Shelves in a vacuum drying oven rest on a support at each side. In a vacuum no air warms them, so the support should also lead heat from the heated side wall into the shelf. Five shelves need ten supports: 15,000 a year.

Zero is the chamber's centre for x and z, and the cabinet's front face for y.

- Side walls: inner faces at x ±209.5, flat between z -138 and 138.
- Shelves: trays 406 wide and 362 deep with a 13 mm rim, undersides at z 0, ±53 and ±106. They slide out to the front by hand.
- Dishes 45 mm high stand on each tray.
- The gasket covers the chamber's front edge back to y -0.5. The back wall is at y 360.

Design each shelf for 50 N. The walls run at up to 260 °C, and water and ethanol vapour reach everything inside. Surfaces should wipe clean.

A plain angle does both jobs: one leg lies flat on the hot wall and takes up heat, the other carries the tray. It is 1.5 mm stainless steel 304, laser cut, bent, stitch welded and polished. 

- **Legs of 20 mm.** Each rail reaches 13.5 mm under a centred tray. A tray pushed against one wall still has 7 mm on the other side, so it cannot drop.
- **Wall leg pointing down.** The tray then slides on the upper face with nothing beside it to catch on. The lowest rail ends at z -126, still on the flat wall.
- **Strength.** One rail may take 50 N. If only 35 mm of it carries this at the free edge, it sees 50 x 18.5 x 6 / (35 x 1.5²) = 70 MPa.
- **Length 348 mm.** It starts 3.5 mm behind the gasket and ends 9 mm before the back.

One weakness remains: a cloth cannot reach the thin gap between the stitch welds.

The model, in OpenSCAD:

```openscad
// Rail. Its hanging leg lies flat on the heated wall, and carries the heat to the tray.
// Drawn for the left wall: x = 0 is the wall's inner face, z = 0 the tray's underside, and y = 0 the rail's middle,
// 177 behind the cabinet's front. For the right wall it is turned half round about z.

$fn = 96;

TRAY_T = 1.5;
RAIL_W = 20;
RAIL_L = 348;
t = TRAY_T;
bend = t;

// Quarter bend of radius r, between the angles from and to
function arc(r, from, to) = [
    for (i = [0 : $fn / 4])
        let (a = from + (to - from) * i / ($fn / 4))
        [bend + t + r * cos(a), -bend - t + r * sin(a)]
];

module section() {
    outside = concat([[RAIL_W, 0]], arc(bend + t, 90, 180), [[0, -RAIL_W]]);
    inside = concat([[t, -RAIL_W]], arc(bend, 180, 90), [[RAIL_W, -t]]);
    polygon(concat(outside, inside));
}

rotate([90, 0, 0])
    linear_extrude(height = RAIL_L, center = true)
        section();
```
